Two suction hoses on a paint-stripping robot have to join into one outlet. Design the block where they meet.

It stands on a flat arm, 37.6 mm wide, whose top is the datum. Four M4 screws come up through the arm at x ±12, y ±10, and enter the block by 7 mm. Left and right, a hose spigot is welded on: its nose is 53.9 mm across and 6 mm long, its bore 50 mm, its collar 66 mm, and its axis lies 34 mm above the datum. The collars seat 33 mm either side of the middle. On top, at 68 mm, an outlet pipe is welded on, with a nose of 59.9 mm, also 6 mm long; above the nose it is 74 mm across, with a bore of up to 59 mm. All three are aluminium.

Water, grit and paint chips rush through under 0.1 bar of vacuum, and nothing may clog. It should be light. 60 a year.

The collars' places and width give a block 66 mm square, and the outlet gives its height of 68 mm. A 50 mm bore comes down from the top and a 48 mm one runs across from side to side. They meet in one open chamber with no narrow passage where chips could lodge.

Each pipe gets a shallow seat, 54 or 60 mm wide and 6.2 deep, so its nose is centred and its collar closes on the face before welding. The bore leaves 8 mm of wall on the flats, ample for 0.1 bar and with something to spare for grit. Beside the outlet's seat only 3 mm are left, still ample, and the nose shields them from grit. The web between that seat and the spigots' seats is just 0.8 mm thick, but it lies inside the welds and carries nothing.

At its full 74 mm, the outlet pipe would overhang the flats by 4 mm, at the middle only 1 mm above the spigots' collars, where no torch reaches the seam. So the pipe's designer is asked to turn it down to 64 mm for the first 15 mm above the block. That leaves the pipe 2.5 mm of wall and lays the seam open. At the middle of each flat, 1 mm of the block's top is left beside the pipe, and melts into the seam.

The upright bore stops 8 mm above the base. That floor takes the four M4 threads, and the screws come from below, so none stands in the flow. The threads run through into the chamber, so the screws are set in thread locker, which also seals them. Nothing screws into the top, so its corners stay plain.

The block is 6061-T6, which is light and welds to pipes of the same alloy. At 60 a year, milling from solid needs no pattern, and the seats are bored in the same machine.

The model, in OpenSCAD:

```openscad
// Manifold. The arm's top, which is the brief's datum, lies at z = 168; the spigots look to -y and +y.

$fn = 96;
eps = 0.01;

SIDES = [-1, 1];
// Rotations that turn +z to the way a face looks
UP = [0, 0, 0];
DOWN = [180, 0, 0];
RIGHT = [-90, 0, 0];
NECK_TOP = 168;
MANIFOLD_W = 66;
MANIFOLD_TOP = 236;
MANIFOLD_SCREWS = [[-12, -10], [12, 10], [-12, 10], [12, -10]];
PORT_Z = 202;
PORT_D = 50;
PORT_SEAT = 54;
OUTLET_SEAT = 60;

half = MANIFOLD_W / 2;
floor_z = PORT_Z - PORT_D / 2 - 1;
corner_r = 1.5;
seat_depth = 6.2;

function level(points, z) = [for (p = points) [p[0], p[1], z]];

// Holes from these places on a face that looks this way.
module drill(places, way, d, depth) {
    for (p = places)
        translate(p) rotate(way) translate([0, 0, -depth])
            cylinder(d = d, h = depth + eps);
}

difference() {
    translate([0, 0, NECK_TOP])
        linear_extrude(MANIFOLD_TOP - NECK_TOP)
            offset(r = corner_r)
                square(MANIFOLD_W - 2 * corner_r, center = true);

    drill([[0, 0, MANIFOLD_TOP]], UP, PORT_D, MANIFOLD_TOP - floor_z);
    drill([[0, 0, MANIFOLD_TOP]], UP, OUTLET_SEAT, seat_depth);
    drill([[0, half, PORT_Z]], RIGHT, PORT_D - 2, MANIFOLD_W + eps);
    for (s = SIDES)
        drill([[0, s * half, PORT_Z]], s * RIGHT, PORT_SEAT, seat_depth);
    drill(level(MANIFOLD_SCREWS, NECK_TOP), DOWN, 4, floor_z - NECK_TOP + eps);
}
```
